A steel lifting screw hangs under a 5 mm aluminium plate and is turned from above by a 5 mm hex crank, 5.8 mm across its corners, through an 8.5 mm hole in the plate. Springs push the screw's head, 10 mm across with a 0.5 mm chamfer, up toward the plate with 119 N; a crank forced against its stop raises that to 3.9 kN. Design the bearing that keeps head and plate apart and guides the crank's tip. The head can sit up to 1.5 mm below the plate, and nothing may rise above the plate's top. It turns slowly, by hand, in wood dust, and 3,000 are made a year.

Steel turning on bare aluminium would gall, so the bush is phosphor bronze, turned from bar.

A flange 10 mm across and 1 mm thick lies between head and plate. Inside the head's chamfer the contact runs from 6.5 to 9 mm in diameter, 30 mm². That gives 4 MPa in normal use and about 130 MPa with the crank forced. The thrust side is faced flat so that the head bears all round.

The 6.5 mm bore passes the crank's corners with 0.7 mm to spare. The shank is 8.46 mm in diameter, which leaves 0.04 mm in the hole for retaining compound. At 4.5 mm long it ends 0.5 mm below the plate's top, with a 0.3 mm chamfer to lead it in.

The part in FreeCAD (millimetres):

```python
"""Thrust bush. The flange lies under z = 0, between the plate and the lead screw's head."""

import FreeCAD as App
import Part
from FreeCAD import Vector

BREAK = 0.3  # chamfer that leads the shank into the plate
THRUST_D, THRUST_T = 10, 1
THRUST_SEAT, THRUST_PLAY, THRUST_SHANK, THRUST_BORE = 8.5, 0.04, 4.5, 6.5  # lines the crank hole

flange = Part.makeCylinder(THRUST_D / 2, THRUST_T, Vector(0, 0, -THRUST_T))

shank = Part.makeCylinder((THRUST_SEAT - THRUST_PLAY) / 2, THRUST_SHANK)
top_edges = [e for e in shank.Edges if e.BoundBox.ZMin > THRUST_SHANK - 0.01]
shank = shank.makeChamfer(BREAK, top_edges)

bore = Part.makeCylinder(THRUST_BORE / 2, THRUST_T + THRUST_SHANK, Vector(0, 0, -THRUST_T))
bush = shank.fuse(flange).cut(bore).removeSplitter()

result = bush
Part.show(result)
```
